A servo motor stands upright on a robot's turret and drives a gear wheel inside it. Your part holds the motor at the right height and in line; 300 a year.

Take the turret's machined deck as z = 0 and the motor's axis as centre. The deck has a 120 mm bore, 12 mm deep at full size, and six M10 threads on a 160 mm circle, the first on +X. The motor's face must lie at z = 45. Its flange is 180 mm square with a 114.3 mm pilot 4 mm high, and has four clearance holes for M12 on a 200 mm circle at 45°. The pinion on its shaft is 80 mm across and must pass through with the motor. Its teeth push sideways with up to 1.9 kN, 60 mm below the deck. On the +Y side the casting comes within 105 mm of the axis. There is grease below and dust outside.

Gear mesh depends on this part, so both pilots are turned on one axis: a 119.9 mm spigot, 10 mm long, for the deck, and a 114.3 mm seat, 8 mm deep, for the motor. The 90 mm bore lets the 80 mm pinion through.

The load is small, 1.9 kN on a lever of about 105 mm from the motor's face, so 6061-T6 is stiff enough at 45 mm thick. The disc is 290 mm across.

Its six M10 screws are counterbored 10.5 mm deep, because the motor's flange covers them. The motor's four M12 threads are cut into the adapter itself, so the motor comes off while the adapter stays. A flat 98 mm from the axis clears the casting by about 7 mm.

Two O-rings keep grease in and dust out, one round the spigot and one in the top face outside the motor's pilot.

CAD program (OpenSCAD, mm):

```openscad
/* Swivel adapter. */

$fn = 96;
FN_LARGE = 360;

PILOT_PLAY = 0.1;
GLAND_W = 4;
GLAND_DEPTH = 2.4;
ADAPTER_T = 45;
ADAPTER_D = 290;
ADAPTER_FLAT = 98;
ADAPTER_PILOT = 120;
ADAPTER_PCD = 160;
MOTOR_PILOT = 114.3;
MOTOR_PILOT_DEPTH = 8;
MOTOR_PCD = 200;
MOTOR_SEAL = 126;
BORE = 90;
SPIGOT = 10;
OUTER_EDGE = 1.5;
BORE_EDGE = 1;
POINT = tan(31);  // a drill's cone, per radius

// M10 adapter screws
SCREW_CLEAR = 11;
SCREW_HEAD = 18;
SCREW_HEAD_DEPTH = 10.5;

// M12 motor threads
MOTOR_THREAD = 12;
MOTOR_PITCH = 1.75;
MOTOR_TAP_DRILL = 10.2;
MOTOR_THREAD_DEPTH = 21;


// A body of revolution about Z from (diameter, z) points.
module lathe(points) {
    rotate_extrude()
        polygon([for (p = points) [p[0] / 2, p[1]]]);
}

module ring(outside, inside, z0, z1) {
    lathe([[inside, z0], [outside, z0], [outside, z1], [inside, z1]], $fn = FN_LARGE);
}

// An O-ring's groove round a spigot of the nominal size d.
module spigot_gland(d, z) {
    ring(d + 1, d - 2 * GLAND_DEPTH, z - GLAND_W / 2, z + GLAND_W / 2);
}

// The groove for an O-ring in a face.
module face_gland(bore) {
    ring(bore + 2 * GLAND_W, bore, -GLAND_DEPTH, 1);
}

module on_circle(pcd, count, start = 0) {
    for (k = [0 : count - 1])
        rotate([0, 0, start + 360 * k / count])
            translate([pcd / 2, 0, 0])
                children();
}

// A drilled hole of diameter d, wider down to mouth_depth, with its mouth at z = 0.
module stepped_hole(d, depth, mouth, mouth_depth) {
    lathe([
        [0, -depth - d / 2 * POINT],
        [d, -depth],
        [d, -mouth_depth],
        [mouth, -mouth_depth],
        [mouth, 2],
        [0, 2]
    ]);
}

module adapter_body() {
    spigot_d = ADAPTER_PILOT - PILOT_PLAY;
    seat = ADAPTER_T - MOTOR_PILOT_DEPTH;
    lathe([
        // outside, z rising
        [spigot_d - 2 * OUTER_EDGE, -SPIGOT],
        [spigot_d, -SPIGOT + OUTER_EDGE],
        [spigot_d, 0],
        [ADAPTER_D - 2 * OUTER_EDGE, 0],
        [ADAPTER_D, OUTER_EDGE],
        [ADAPTER_D, ADAPTER_T - OUTER_EDGE],
        [ADAPTER_D - 2 * OUTER_EDGE, ADAPTER_T],
        // bore, z falling
        [MOTOR_PILOT + 2 * BORE_EDGE, ADAPTER_T],
        [MOTOR_PILOT, ADAPTER_T - BORE_EDGE],
        [MOTOR_PILOT, seat],
        [BORE + 2 * BORE_EDGE, seat],
        [BORE, seat - BORE_EDGE],
        [BORE, -SPIGOT + BORE_EDGE],
        [BORE + 2 * BORE_EDGE, -SPIGOT]
    ], $fn = FN_LARGE);
}

difference() {
    adapter_body();

    translate([0, 0, ADAPTER_T]) {
        // adapter screws
        on_circle(ADAPTER_PCD, 6)
            stepped_hole(SCREW_CLEAR, ADAPTER_T + 1, SCREW_HEAD, SCREW_HEAD_DEPTH);

        // motor
        on_circle(MOTOR_PCD, 4, 45)
            stepped_hole(MOTOR_TAP_DRILL, MOTOR_THREAD_DEPTH + 3 * MOTOR_PITCH,
                         MOTOR_THREAD, MOTOR_THREAD_DEPTH);

        face_gland(MOTOR_SEAL);
    }

    spigot_gland(ADAPTER_PILOT, -5);

    // flat
    translate([-ADAPTER_D / 2, ADAPTER_FLAT, -5])
        cube([ADAPTER_D, 60, 60]);
}
```
